Between the inner rings of two taper roller bearings on a Ø50 pin, this part sets their preload in the eye of a robot's link rod. The rings' faces stand 12 mm apart and reach from Ø50 to about Ø55, an outer distance ring of Ø64 bore surrounds the gap, and an M16 screw clamps the stack with about 70 kN; the pin, whose tip is tapered to Ø46, is pushed in last, when the part lies loose and can't be seen. Two go into each robot, 600 a year, and they run in grease.

Preload depends on a few hundredths of a millimetre in width, but the bearings' own tolerances, +0.2 mm on the overall width and -0.12 mm on the inner ring, open the gap by up to 2 × 0.32 mm, to 12.64 mm. Rings turned to one width don't scatter that far, so sorting them can't cover it. They are turned from C45 tube 12.8 mm wide, and each is ground at assembly to the gap measured without play in its own eye, less the few hundredths that give the preload, and its edges broken again; the model shows the nominal 12 mm.

Round the ring's middle runs a Ø61 collar, which nearly fills the Ø64 room. A loose ring can then sag only 1.5 mm. The pin's tip has 2.1 mm of room on each side in the Ø50.2 bore, so it always finds the hole and lifts the ring to the middle.

The collar is only 4 mm wide, because at the ring's faces the bearings allow only about Ø56: their cages turn just outside the inner rings. A ring of Ø61 right up to its faces would be 5 mm too large there, and a cage could rub on it. So both ends are turned down to Ø56 over 4 mm, or 4.4 mm before they are ground.

The clamping force passes where the bearing rings touch, from the 0.3 mm chamfer out to about Ø55: 70 kN / 350 mm² = 200 MPa. C45 bears that without hardening.

The model, in CadQuery:

```python
"""Cone spacer."""

import cadquery as cq

LEAD_IN = 0.3  # chamfer on turned edges
ROD_TAPER_BORE = 50  # 33210
SPACER_Y = 6
SPACER_BORE_R = 32
CONE_END_R, CONE_END_L = 28, 4  # the ends are turned down, clear of the bearings' cages; the collar between them limits the sag
CONE_SPACER_HALF = [
    (SPACER_BORE_R - 1.5, SPACER_Y - CONE_END_L),
    (CONE_END_R, SPACER_Y - CONE_END_L),
    (CONE_END_R, SPACER_Y),
    (ROD_TAPER_BORE / 2 + 0.1, SPACER_Y),
]
CONE_SPACER = [(r, -z) for r, z in CONE_SPACER_HALF[::-1]] + CONE_SPACER_HALF

result = (
    cq.Workplane("XZ")
    .polyline(CONE_SPACER)
    .close()
    .revolve(360, (0, 0, 0), (0, 1, 0))
    # both ends, inside and out
    .faces("<Z or >Z")
    .edges()
    .chamfer(LEAD_IN)
    # the collar's rims
    .edges(cq.selectors.RadiusNthSelector(-1))
    .chamfer(LEAD_IN)
)
```
